Design the top of a drone motor's rotor. It joins shaft, magnet ring and propeller, and turns at up to 13,680 rpm. All heights are in mm from the motor's foot.

- Shaft: Ø2.02 at its seat, ends at 16.0.
- Upper bearing: inner ring, outside Ø2.9, top face at 11.6; the fixed tube round it is Ø6.4 and ends there too.
- Winding: reaches up to 12.7 and out to Ø16.4; it needs cooling air.
- Steel ring: bore 21.4, outside 23, top face at 14.0.
- Propeller hub: sits at 15.3 on a face Ø10.5. Its bore is Ø5.95, with flats 4.96 apart from 17.5 to 22.0.
- Hub screw: M3, from above, tip at 18.3.
- Loads: 3 N thrust upward, 0.032 N m torque.
- 240,000 a year; good running balance.

Balance comes first at this speed, so stud, shaft bore and ring spigot are turned in one chucking from 6061-T6 bar. The underside follows in a second, and flats and ports are milled.

The shaft is pressed into a 2.00 mm bore for 4.4 mm of its length. A small boss touches only the bearing's inner ring; from there the underside rises to 13.0 mm, 0.3 mm above the winding. A spigot of 21.44 mm presses into the ring's 21.4 mm bore and centres it.

The stud is 5.8 mm across with flats 4.8 mm apart, so the flats carry the torque and the screw only holds the hub down. It ends at 21.8 mm, which gives the screw 3.5 mm of thread.

Three slotted ports, their ends 7.4 mm from the axis, lie over the coils and let air through. Being evenly spaced, they keep the balance.

The part in CadQuery (millimetres):

```python
"""Bell cap."""

import math
import cadquery as cq

STATOR_Z = 5.6
STATOR_H = 6
SHAFT_D = 2
SHAFT_Z1 = 16
BELL_D = 23
RING_BORE = 21.4
RING_Z1 = 14
CAP_RIM_Z, CAP_Z, SPIGOT_Z = 14.9, 15.3, 13
STUD_D, STUD_FLATS, FLATS_Z = 5.8, 4.8, 17.3
STUD_Z, STUD_THREAD_Z = 21.8, 17.4
SPIGOT_D = RING_BORE + 0.04
PORTS, PORT_R, PORT_D = 3, 7.4, 2.8
PORT_W, PORT_SPAN, PORT_ANGLE = 1.8, 17, -72
TUBE_Z = STATOR_Z + STATOR_H
HUB_D = 10.4


def turned(profile):
    """A round piece from its half section of points (r, z)."""
    return cq.Workplane("XZ").polyline(profile).close().revolve(360, (0, 0, 0), (0, 1, 0))


def ports():
    """Cutters for the ports: a round hole at each end, joined by a straight slot."""
    plane = cq.Workplane("XY", origin=(0, 0, TUBE_Z))
    depth = CAP_Z - TUBE_Z
    span = math.radians(PORT_SPAN)
    slots = (
        plane.polarArray(PORT_R * math.cos(span), PORT_ANGLE, 360, PORTS)
        .slot2D(2 * PORT_R * math.sin(span) + PORT_W, PORT_W, 90)
        .extrude(depth)
    )
    for side in (-1, 1):
        holes = (
            plane.polarArray(PORT_R, PORT_ANGLE + side * PORT_SPAN, 360, PORTS)
            .circle(PORT_D / 2)
            .extrude(depth)
        )
        slots = slots.union(holes)
    return slots


def cap_top():
    """The cap's outside from the stud's end to the rim."""
    r = BELL_D / 2
    return [(STUD_D / 2 - 0.3, STUD_Z), (STUD_D / 2, STUD_Z - 0.3), (STUD_D / 2, CAP_Z), (HUB_D / 2 + 0.3, CAP_Z), (r - 0.4, CAP_RIM_Z),
            (r, CAP_RIM_Z - 0.4), (r, RING_Z1)]


def cap_underside():
    """From the boss that bears on the upper bearing's inner ring to the spigot's lead-in."""
    return [(1.45, TUBE_Z), (1.45, TUBE_Z + 0.3), (3.2, SPIGOT_Z), (SPIGOT_D / 2 - 0.2, SPIGOT_Z), (SPIGOT_D / 2, SPIGOT_Z + 0.2)]


bore = SHAFT_D / 2
cap = turned([(bore, TUBE_Z), *cap_underside(), (SPIGOT_D / 2, RING_Z1), *reversed(cap_top()),
              (1.5, STUD_Z), (1.5, STUD_THREAD_Z), (1.25, STUD_THREAD_Z), (1.25, SHAFT_Z1 + 0.5), (bore, SHAFT_Z1 + 0.35)])
flats = (  # driving flats
    cq.Workplane("XY", origin=(0, 0, FLATS_Z))
    .rarray(STUD_FLATS + 2, 1, 2, 1)
    .rect(2, STUD_D)
    .extrude(STUD_Z - CAP_Z)
)

result = cap.cut(flats).cut(ports())
```
